- Upper hinge point of the door on a carrier's control cabinet.
- Datum: the door's upright hinge axis at the level of the roof's upper face.
- Cabinet roof: flat 1.2 mm steel sheet. Its front edge lies 15 mm behind the axis, its side edge 8 mm outside it. The ear is fixed on top.
- Door: its top lies 1 mm below the datum, with a 5.3 mm hole on the axis. An M5 screw, put in from above, serves as the pin.
- Load: the door weighs about 3 kg and hangs 240 mm from the axis. The lower hinge, 500 mm below, carries the weight; the ear takes the sideways pull of about 15 N, and knocks.
- The cabinet must stay watertight.
- 20 a year.

The pull is tiny, so the ear is sized by its thread and its weld. It is 5 mm thick, which gives the M5 pin one diameter of thread; the rest of the screw reaches down into the door.

The shape is a flat bar with round ends, 14 mm wide and 59 mm long. The pin's hole sits at the centre of the front end, with 4.5 mm of steel round it. The width keeps the ear 1 mm inside the roof's side edge. Behind the roof's front edge 37 mm remain to weld along, which spreads a knock on the open door over the thin sheet.

It lies on top of the roof, so nothing pierces the cabinet and no water can get in.

S235 welds easily to the sheet and needs no more strength. The outline is laser-cut, and the hole is then tapped.

The model, in CadQuery:

```python
"""Hinge ear."""

import cadquery as cq

EAR_T = 5


def make_hinge_ear():
    return (
        cq.Workplane("XY")
        .center(22.5, 0)
        .slot2D(45 + 2 * 7, 2 * 7)
        .extrude(EAR_T)
        .cut(cq.Workplane("XY").circle(2.5).extrude(EAR_T))  # M5
    )


result = make_hinge_ear()
```
